This link joins shoulder and elbow of a welding robot, 400 mm apart. Datum: the shoulder axis, x toward the elbow, y across.

At the shoulder it turns between cheeks 92 mm apart. A reducer drives it at y = 43 through a 24 mm spigot, eight M6 and a 5 mm pin on a 44 mm circle, with 217 N m at peak. On the other side a 62 x 16 mm bearing carries a 30 mm shaft. That shaft's crank swings inside the link, 48 mm wide and 138 mm in radius, and comes out at the front, 30 to 150° from the link's line.

At the elbow, 21 mm pins carry a forearm lug 54 mm wide. Six motor leads must pass from end to end, shielded from spatter; a clip at the shoulder and a liner of 54 x 43 mm inside the link hold them. An M5 screw takes an earth lead. Leaning fully back, the link strikes a rubber block 70 mm wide at x = 86, with about 15 kN. Leaning fully forward, it meets a rubber block on each cheek, centred 50 mm from the shoulder axis; the pair takes 33 J in 8 mm, or in 13 mm with the drive still pushing at its peak. The crank's rod runs along the front, and meets a 20 mm rubber buffer on the link at each end of its travel. To find zero, 5 mm gauge pins join the link to the cheek at the reducer, 48 mm from the axis, and to the crank, 62 mm from it. We build 300 a year.

Two legs, a crank between them and a covered way for leads make a hollow, forked shape. I cast it in sand in A356 round one core, treat it to T6 and bore it.

The legs stand 50 mm apart, 1 mm clear of the crank on each side, and are milled to 86 mm outside, which leaves 3 mm to each cheek. The front is scooped open to about x = 140, which lets the crank close to 30°. Beyond that the link is a box that shields the leads, narrowing from 81 mm toward 73 mm.

Walls are 6.5 mm. Beside the opening the two side walls alone, about 75 mm deep, would take the peak torque at 217,000 / 12,200 = 18 MPa. The strike on the rubber block bends them harder, with at most 15,000 x 86 = 1,290,000 N mm, or 106 MPa; A356-T6 yields at about 165 MPa. The back wall thickens inward to about 10.5 mm where the rubber block strikes.

At the elbow, two ears 57 mm apart take the lug and are reamed in line for the pins.

CAD program (build123d, mm):

```python
"""Lower arm. The link's front looks along -z; FRONT in the code is +x, toward the elbow."""

import math
from functools import cache
from typing import NamedTuple
from build123d import *

FRONT = (1, 0, 0)
FAR = (0, 1, 0)
NEAR = (0, -1, 0)
DOWN = (0, 0, -1)
SIDES = (-1, 1)  # near, far
DRAFT, STOCK = 1.2, 2  # of the sand castings
PRINT = 22  # how far a sand core stands out of its casting
LEAD = 0.5  # lead-in chamfer
PITCH = {3: 0.5, 4: 0.7, 5: 0.8, 6: 1, 8: 1.25, 10: 1.5, 12: 1.75, 20: 2}  # M20 is a fine thread
CLEAR = {3: 3.4, 4: 4.5, 5: 5.5, 6: 6.6, 8: 9, 10: 11, 12: 14}
DRILL_POINT, JIG_POINT = 140, 118
ARM = 400
CRANK = 115


def polar(r, angle, x=0, y=0):
    return x + r * math.cos(math.radians(angle)), y + r * math.sin(math.radians(angle))


def ring(d, count, start=0):
    """The places on a bolt circle."""
    return [polar(d / 2, start + 360 * k / count) for k in range(count)]


def grid(xs, ys):
    return [(x, y) for x in xs for y in ys]


def facing(at, way, x=None):
    """The plane through a point that looks along way."""
    return Plane(at, x_dir=x or (FAR if abs(Vector(way).X) > 0.9 else FRONT), z_dir=way)


def hull(circles, inset=0):
    """The path that runs anticlockwise round circles (x, y, r), as corners (in, out, centre, turn); a negative r is a hollow."""
    circles = [(x, y, r - inset) for x, y, r in circles]
    normals = [math.degrees(math.atan2(b[1] - a[1], b[0] - a[0]) - math.acos((a[2] - b[2]) / math.dist(a[:2], b[:2]))) for a, b in zip(circles, circles[1:] + circles[:1])]
    return [(polar(r, normals[k - 1], x, y), polar(r, normals[k], x, y), (x, y), math.copysign(1, r)) for k, (x, y, r) in enumerate(circles)]


def corners(points):
    """The path through points (x, y) or (x, y, r), where a positive r rounds the corner and a negative one chamfers it."""
    path = []
    for before, point, after in zip(points[-1:] + points[:-1], points, points[1:] + points[:1]):
        here, r = Vector(point[:2]), point[2] if len(point) > 2 else 0
        back, on = (Vector(before[:2]) - here).normalized(), (Vector(after[:2]) - here).normalized()
        half = math.radians(back.get_angle(on)) / 2
        leg = r / math.tan(half) if r > 0 else -r
        centre = tuple(here + (back + on).normalized() * (r / math.sin(half)))[:2] if r > 0 else None
        path.append((tuple(here + back * leg)[:2], tuple(here + on * leg)[:2], centre, math.copysign(1, on.cross(back).Z)))
    return path


def oblong(x0, x1, y0, y1, r):
    return corners([(x0, y0, r), (x1, y0, r), (x1, y1, r), (x0, y1, r)])


def disc(x, y, r):
    return [((x + r, y), (x - r, y), (x, y), 1), ((x - r, y), (x + r, y), (x, y), 1)]


def outline(path):
    """The face inside a path."""
    if len(path) == 2 and path[0][2] == path[1][2]:
        return Face(Wire.make_circle(math.dist(path[0][0], path[0][2]), Plane(path[0][2])))
    edges = []
    for (start, end, centre, turn), following in zip(path, path[1:] + path[:1]):
        if centre:
            edges.append(Edge.make_tangent_arc(start, Vector(centre[1] - start[1], start[0] - centre[0]) * turn, end))
        elif math.dist(start, end) > 1e-6:
            edges.append(Edge.make_line(start, end))
        if math.dist(end, following[0]) > 1e-6:
            edges.append(Edge.make_line(end, following[0]))
    face = Face(Wire(edges))
    return face if face.normal_at().Z > 0 else -face


def slab(path, start, end, edge=0, draft=DRAFT, plane=Plane.XZ, slope=0):
    """A drafted prism from start to end along the plane's normal, its far edge rounded; slope drops the far face along x."""
    with BuildPart() as part:
        extrude(outline(path), end - start + 3 * bool(slope), taper=draft)
        if slope:
            split(bisect_by=Plane((0, 0, end - start), z_dir=(slope, 0, 1)), keep=Keep.BOTTOM)
        if edge:
            fillet(max(part.faces().filter_by(GeomType.PLANE), key=lambda face: face.normal_at().Z).edges(), edge)
    return plane.offset(start) * part.part.solid()


def twin(path, half, edge=0, draft=DRAFT, slope=0):
    """A side outline (x, z) drawn out to both sides of the parting plane y = 0."""
    with BuildPart() as part:
        add(slab(path, 0, half, edge, draft, slope=slope))
        mirror(about=Plane.XZ)
    return part.part


def handed(side, near):
    """A shape of the near side (-1), or its mirror image on the far side (1)."""
    return near if side < 0 else near.mirror(Plane.XZ)


def beside(side, path, start, end, edge=0, draft=DRAFT):
    return handed(side, slab(path, start, end, edge, draft))


def turned(points, plane=Plane.XY):
    """The solid of revolution of a half section (r, z) about the plane's normal."""
    with BuildPart() as part:
        revolve(Plane.XZ * outline(corners(points)), Axis.Z)
    return plane * part.part.solid()


def barrel(d, start, end, plane=Plane.XY, bore=0):
    return turned([(bore / 2, start), (d / 2, start), (d / 2, end), (bore / 2, end)], plane)


class Flat(NamedTuple):
    """A face milled right across."""
    plane: Plane


class Pocket(NamedTuple):
    """A milled pocket (x0, x1, y0, y1, corner radius), whose floor lies in the plane."""
    plane: Plane
    size: tuple
    height: float


class Seat(NamedTuple):
    """A bore or spot face that runs down from the plane; cored is the hole that is there before it."""
    plane: Plane
    d: float
    depth: float
    cored: float = 0
    fit: bool = False
    lead: float = 0


class Bore(NamedTuple):
    """Roughed seats that lie in line, finished in one pass from the plane."""
    plane: Plane
    d: float
    depth: float


class Spigot(NamedTuple):
    """A round register that stands on the plane, cleared out to outer."""
    plane: Plane
    d: float
    height: float
    outer: float


class Holes(NamedTuple):
    """Holes that run down from the plane: drill, ream, tap or spot (flat floor). sink: a counterbore's diameter and its height above the plane."""
    plane: Plane
    spots: list
    d: float
    depth: float
    kind: str = "drill"
    sink: tuple = None
    above: float = 0
    jig: bool = False

    def places(self, lift=0):
        return [self.plane.location * Pos(x, y, lift) for x, y in self.spots]

    def pilot(self):
        """Diameter and depth of the drilled hole."""
        if self.kind == "tap":
            return round((self.d - PITCH[self.d]) * 20 + 0.01) / 20, self.depth + 3 * PITCH[self.d]
        return (self.d - 0.2, self.depth + (not self.jig)) if self.kind == "ream" else (self.d, self.depth)

    def cutter(self):
        d, depth = self.pilot()
        top = self.sink[1] if self.sink else self.above
        mouth = [(self.sink[0] / 2, top), (self.sink[0] / 2, 0), (self.d / 2, 0)] if self.sink else [(self.d / 2, top)]
        core = [(d / 2, -self.depth), (d / 2, -depth)] if depth > self.depth else []
        tip = depth + (self.kind != "spot") * d / 2 / math.tan(math.radians((JIG_POINT if self.jig else DRILL_POINT) / 2))
        return turned([(0, top), *mouth, (self.d / 2, -self.depth), *core, (0, -tip)])

    def threads(self):
        return [{"male": False, "d": self.d, "pitch": PITCH[self.d], "from": list(a.position), "to": list(b.position)} for a, b in zip(self.places(), self.places(-self.depth))]


def side_face(side, y, x=0, z=0):
    """The face at distance y on the near (-1) or far (1) side."""
    return facing((x, side * y, z), (0, side, 0))


def on_side(side, spots):
    """Places (x, z) in the coordinates of a side face."""
    return [(x, -side * z) for x, z in spots]


def from_behind(spots):
    """Places in the coordinates of a face that looks the other way."""
    return [(x, -y) for x, y in spots]


def earth_spot(tap):
    """The bare face under an earth lug."""
    return Holes(tap.plane.offset(STOCK), tap.spots, 14, STOCK, "spot")


def cutters(cut, reach=900):
    """The metal that a feature takes away."""
    if isinstance(cut, Flat):
        return [cut.plane * Solid.make_box(2 * reach, 2 * reach, reach, Plane((-reach, -reach, 0)))]
    if isinstance(cut, Pocket):
        return [cut.plane * Solid.extrude(outline(oblong(*cut.size)), (0, 0, cut.height))]
    if isinstance(cut, Seat):
        r = cut.d / 2
        return [turned([(0, 0), (r + cut.lead, 0), *[(r, -cut.lead)] * bool(cut.lead), (r, -cut.depth), (0, -cut.depth)], cut.plane)]
    if isinstance(cut, Bore):
        return [barrel(cut.d, -cut.depth, 0, cut.plane)]
    if isinstance(cut, Spigot):
        return [barrel(cut.outer, 0, cut.height, cut.plane, cut.d)]
    cutter = cut.cutter()
    return [place * cutter for place in cut.places()]


def finished(blank, cuts, cores=()):
    """A blank, less its sand cores, with its faces, seats and holes."""
    with BuildPart() as part:
        add(blank)
        for core in cores:
            add(core, mode=Mode.SUBTRACT)
        for cut in cuts:
            if not isinstance(cut, Holes):
                add(cutters(cut), mode=Mode.SUBTRACT)
        add([solid for cut in cuts if isinstance(cut, Holes) for solid in cutters(cut)], mode=Mode.SUBTRACT)
    return part.part


class Reducer(NamedTuple):
    """Strain-wave unit with a crossed roller bearing: output face at z = 0, the rest toward -z."""
    d: float
    proud: float  # of the output over the housing
    length: float  # of the housing
    output: float
    output_length: float
    cup: float
    wave: float  # width of the wave generator
    back: float  # thickness of the housing's back
    seal: float
    circle: float
    screws: int
    start: float  # angle of the first screw
    screw: int
    output_circle: float
    output_screws: int
    output_screw: int
    ratio: int
    dowel: int
    dowel_circle: float
    nose: float = 0  # length of the register ahead of the housing's flange

    def bolts(self, turn=0):
        return ring(self.circle, self.screws, self.start + turn)

    def dowels(self):
        return [(0, -self.dowel_circle / 2)]


SHOULDER_REDUCER = Reducer(85, 2, 48, 56, 15, 62, 10, 3, 3, 76, 8, 22.5, 5, 44, 8, 6, 120, 5, 44, 12)
SHOULDER_PILOT = 24


class Bearing(NamedTuple):
    bore: float
    d: float
    width: float
    inner: float  # outside of the inner ring

    @property
    def tight_seat(self):
        """Diameter of a bore within N7."""
        return self.d - (0.015 if self.d > 18 else 0.01)

    @property
    def journal(self):
        """Radius of a k5 journal."""
        return (self.bore + 0.01) / 2


B6206 = Bearing(30, 62, 16, 40)
ARM_LIMITS = (10.5, 150.5)
ELBOW_LIMITS = (30, 150)
OVERRUN, ELBOW_OVERRUN = 3, 1.5  # from a limit to its buffer
PAD_D = 20
PAD_THICK = 8
J2_GAUGE = (5, 48, 30)
J3_GAUGE = (5, 62, -25)
NOSE_PAD_X = 86
NOSE_PAD = (-12.5, 12.5, -35, 35, 2)
NOSE_PAD_SWING = 6
LEAD_Y = -10
PIN_JOURNAL = 21
CAP_SEAT = 35
CAP_SEAT_DEPTH = 3.5
PRY_NOTCH = (8, 1.5)
ELBOW_CAP = (56, 5.5)
EAR_GAP = 28.5
EAR_HALF = 38


def fork_cuts(x, z, half, boss, notch):
    """Both ears of a pivot: faced, counterbored for pin head and cap, notched under the cap's rim to prise it off, and reamed in line."""
    return [*[cut for s in SIDES for cut in (Seat(side_face(s, half + 3, x, z), boss, 3), Seat(side_face(s, half, x, z), CAP_SEAT, CAP_SEAT_DEPTH, fit=True, lead=0.3),
                                             Holes(side_face(s, half, x, z), [(notch, 0)], *PRY_NOTCH, "spot"))],
            Holes(side_face(-1, half - CAP_SEAT_DEPTH, x, z), [(0, 0)], PIN_JOURNAL, 2 * half, "ream")]


HUB_R, ARM_DEEP, ARM_WAIST, EAR_R, ARM_HALF, ARM_TOP_HALF, ARM_EDGE, ARM_WALL = 50, 40, 30.5, 31, 42.5, 36.5, 12, 6.5
PAD_X, PAD_SEAT = 300, -28
ARM_SIDE = [(0, 0, HUB_R), (52, -ARM_DEEP - 60, -60), (PAD_X, -ARM_WAIST - 400, -400), (ARM, 0, EAR_R), (52, ARM_DEEP + 60, -60)]
LEG_IN, LEG_OUT, SCOOP_END, SCOOP_FLOOR, FORK_FRONT, FORK_BACK = 25, 43, 148, (108, -25), 346, 324
TAIL_R, STOP_LUG_R, STOP_LUG_ANGLE = 37.5, 60, 270 - ARM_LIMITS[0] + OVERRUN  # of the legs, which pass the cheeks' pads
STRIKE_FLOOR, STRIKE_RAMPS = 28.5, (10, 20)  # inside of the back wall, which is thicker where it lands on the nose pad
SADDLE_R, SADDLE_THICK, SADDLE_ARC = 42, 6, (49, 135)  # joins the legs behind the crank's hub, and carries the leads clear of it
SADDLE_TOP = SADDLE_R + SADDLE_THICK / 2
CLIP_X = 7
CLIP_WIDTH = 12
CLIP_SCREW_Y = LEAD_Y + 15
SADDLE_ROOT = 4.5  # where its joint with the legs begins
CLIP_TAP = Holes(Plane.XY.offset(SADDLE_TOP), [(CLIP_X, CLIP_SCREW_Y)], 4, SADDLE_THICK + 3, "tap", jig=True)
SADDLE_TAP = Holes(Plane(Rot(0, -25, 0) * Pos(0, CLIP_SCREW_Y, SADDLE_TOP)), [(0, 0)], 4, SADDLE_THICK + 2, "tap", jig=True)
ARM_LINER = (-27, 27, -19, 24, 13)
ARM_LINER_INSERTS = Holes(Plane.XY.offset(ARM_LINER[3]), grid((146, 162), [0]), 5, 12, "spot")  # for heat-set inserts
ARM_LINER_HOLES = Holes(Plane.XY.offset(ARM_LINER[3] + 11), ARM_LINER_INSERTS.spots, CLEAR[4], 12, sink=(9, 4))
ARM_EARTH_TAP = Holes(facing((88, 12, 25), DOWN), [(0, 0)], 5, 8, "tap", jig=True)
EYE_R = 21
SHOULDER_BOLTS = ring(SHOULDER_REDUCER.output_circle, SHOULDER_REDUCER.output_screws, 22.5)
LEG_HOLES = Holes(facing((0, LEG_IN + 8, 0), NEAR), SHOULDER_BOLTS, CLEAR[6], LEG_OUT - LEG_IN - 6, sink=(12.5, 9))
SCOOP_PAD_ANGLE = 60
SCOOP_PAD = polar(EYE_R + PAD_THICK, SCOOP_PAD_ANGLE, *polar(CRANK, ELBOW_OVERRUN - ELBOW_LIMITS[0]))
PAD_TAP = Holes(facing((PAD_X, 0, PAD_SEAT), DOWN), [(0, 0)], 4, 11, "tap")
SCOOP_PAD_TAP = Holes(Plane(Pos(SCOOP_PAD[0], 0, SCOOP_PAD[1]) * Rot(0, 270 - SCOOP_PAD_ANGLE, 0)), [(0, 0)], 4, 13, "tap", jig=True)
LEG_SHOULDER = 57
ARM_CUTS = [
    *[Flat(side_face(s, LEG_OUT)) for s in SIDES],
    Seat(side_face(-1, LEG_OUT), B6206.tight_seat, B6206.width, LEG_SHOULDER - 5, True, LEAD),
    Seat(side_face(-1, LEG_OUT - B6206.width), LEG_SHOULDER, 3, LEG_SHOULDER - 5),
    Holes(facing((0, LEG_IN, 0), NEAR), [(0, 0)], SHOULDER_PILOT, LEG_OUT - LEG_IN + 3, "ream", above=1),
    LEG_HOLES, Holes(side_face(1, LEG_OUT), from_behind(SHOULDER_REDUCER.dowels()), SHOULDER_REDUCER.dowel, 8, "ream", jig=True),
    *[Holes(side_face(1, LEG_OUT), on_side(1, [polar(r, angle)]), d, depth, "ream") for (d, r, angle), depth in ((J2_GAUGE, 10), (J3_GAUGE, LEG_OUT - LEG_IN + 1))],
    *fork_cuts(ARM, 0, EAR_HALF, 2 * EAR_R + 2, ELBOW_CAP[0] / 2),
    Holes(PAD_TAP.plane.offset(4), [(0, 0)], PAD_D + 0.5, 4, "spot"), PAD_TAP, SCOOP_PAD_TAP,
    CLIP_TAP, SADDLE_TAP, ARM_LINER_HOLES, earth_spot(ARM_EARTH_TAP), ARM_EARTH_TAP]


def tail_relief(side):
    """What a leg's tail lacks, from its stop lug to where the arm has pressed the nose pad home."""
    last, out = 270 - ARM_LIMITS[1] - OVERRUN - NOSE_PAD_SWING, HUB_R + 15
    end = polar(TAIL_R, last)
    path = [(polar(TAIL_R, STOP_LUG_ANGLE), end, (0, 0), -1), *corners([polar(42, last - 90, *end), (0, out), (-out, out), (-out, -out), polar(out, STOP_LUG_ANGLE)])]
    return beside(side, path, LEG_IN - 3, LEG_OUT + 2 * STOCK, 0, -DRAFT)


@cache
def lower_arm_casting():
    slope, out = (ARM_HALF - ARM_TOP_HALF) / ARM, HUB_R + PRINT
    scoop_end, relief = (SCOOP_END + 3 * PRINT, -ARM_DEEP - PRINT), [tail_relief(s) for s in SIDES]
    lug = corners([polar(30, STOP_LUG_ANGLE - 8), polar(STOP_LUG_R, STOP_LUG_ANGLE - 8), (*polar(STOP_LUG_R + 0.5, STOP_LUG_ANGLE + 10), 12), polar(40, STOP_LUG_ANGLE + 45)])
    with BuildPart() as body:
        add(twin(hull(ARM_SIDE), ARM_HALF, ARM_EDGE, slope=slope))
        add(twin(disc(0, 0, 38), LEG_OUT + STOCK, 0, 2))
        add(twin(disc(ARM, 0, EAR_R - 1), EAR_HALF + STOCK, 1))
        add([beside(s, lug, LEG_IN - 2, ARM_HALF - 0.5, 2) for s in SIDES])
        add(relief, mode=Mode.SUBTRACT)
    with BuildPart() as saddle:
        with BuildSketch(Plane.XZ):
            SlotArc(Edge.make_circle(SADDLE_R, start_angle=SADDLE_ARC[0], end_angle=SADDLE_ARC[1]), SADDLE_THICK)
            add(outline(corners([(0, SADDLE_R), (CLIP_X + CLIP_WIDTH / 2 + 4, SADDLE_R - 4), (CLIP_X + CLIP_WIDTH / 2 + 3, SADDLE_TOP, 2), (0, SADDLE_TOP)])))
        extrude(amount=LEG_IN + 1, both=True)
        add([*relief, *[beside(s, oblong(-HUB_R, SADDLE_ROOT, 0, HUB_R, 0), LEG_IN - 3, LEG_IN + 2, 0, 0) for s in SIDES]], mode=Mode.SUBTRACT)
    with BuildPart() as room:
        add(twin(corners([(54, ARM_WALL - ARM_DEEP, 10), (FORK_FRONT + 8, ARM_WALL - ARM_WAIST + 2, 10), (FORK_FRONT + 8, EAR_R + 1 - ARM_WALL, 10), (54, ARM_DEEP - ARM_WALL, 10)]), ARM_HALF - ARM_WALL, 6, slope=slope))
        add(twin(corners([(SCOOP_FLOOR[0] - 8, -HUB_R, 3), (SCOOP_END + 46, -HUB_R + 4, 3), (SCOOP_FLOOR[0] - 8, SCOOP_FLOOR[1] + 10, 3)]), ARM_HALF, 0, 0), mode=Mode.SUBTRACT)
        low, high, wall = NOSE_PAD_X + NOSE_PAD[0], NOSE_PAD_X + NOSE_PAD[1], ARM_DEEP - ARM_WALL
        add(twin(corners([(low - STRIKE_RAMPS[0], wall), (low, STRIKE_FLOOR, 10), (high, STRIKE_FLOOR, 10), (high + STRIKE_RAMPS[1], wall)]), ARM_HALF, 0, 0), mode=Mode.SUBTRACT)
        add(slab(disc(PAD_X, 0, 14), -ARM_DEEP + 6, PAD_SEAT + 8, 3, 15, Plane.XY), mode=Mode.SUBTRACT)
        add(beside(1, disc(*polar(*J3_GAUGE[1:]), 8), LEG_IN - 4, ARM_HALF, 0, 0), mode=Mode.SUBTRACT)
        add(slab(hull([(x, y, 5.5) for x, y in ARM_LINER_INSERTS.spots]), ARM_LINER[3], ARM_DEEP - 4, 0, -3, Plane.XY), mode=Mode.SUBTRACT)
        add(turned([(0, STOCK), (8, STOCK), (8.5, -11), (0, -11)], ARM_EARTH_TAP.plane), mode=Mode.SUBTRACT)
        add(twin(corners([(-out, -out, 20), (scoop_end[0], -out, 4), (*scoop_end, 4), (*SCOOP_FLOOR, 6), (96, 0, 10), (62, 22, 10), (62, out, 10), (-out, out, 20)]), LEG_IN, 3))
        add(twin(corners([(FORK_FRONT, -EAR_R - PRINT, 8), (ARM + EAR_R + PRINT, -EAR_R - PRINT, 20), (ARM + EAR_R + PRINT, EAR_R + PRINT, 20), (FORK_BACK, EAR_R + PRINT, 8), (FORK_BACK, 10, 10), (FORK_FRONT, -10, 10)]), EAR_GAP, 4))
        add(slab(disc(0, 0, LEG_SHOULDER / 2 - STOCK), LEG_IN - 1, LEG_OUT + PRINT))
        add([saddle.part, barrel(PAD_D + 1, -8, 0, SCOOP_PAD_TAP.plane)], mode=Mode.SUBTRACT)
    return body.part, [room.part]


casting = lower_arm_casting()
cuts = ARM_CUTS

pattern, cores = casting

result = finished(pattern, cuts, cores)
```
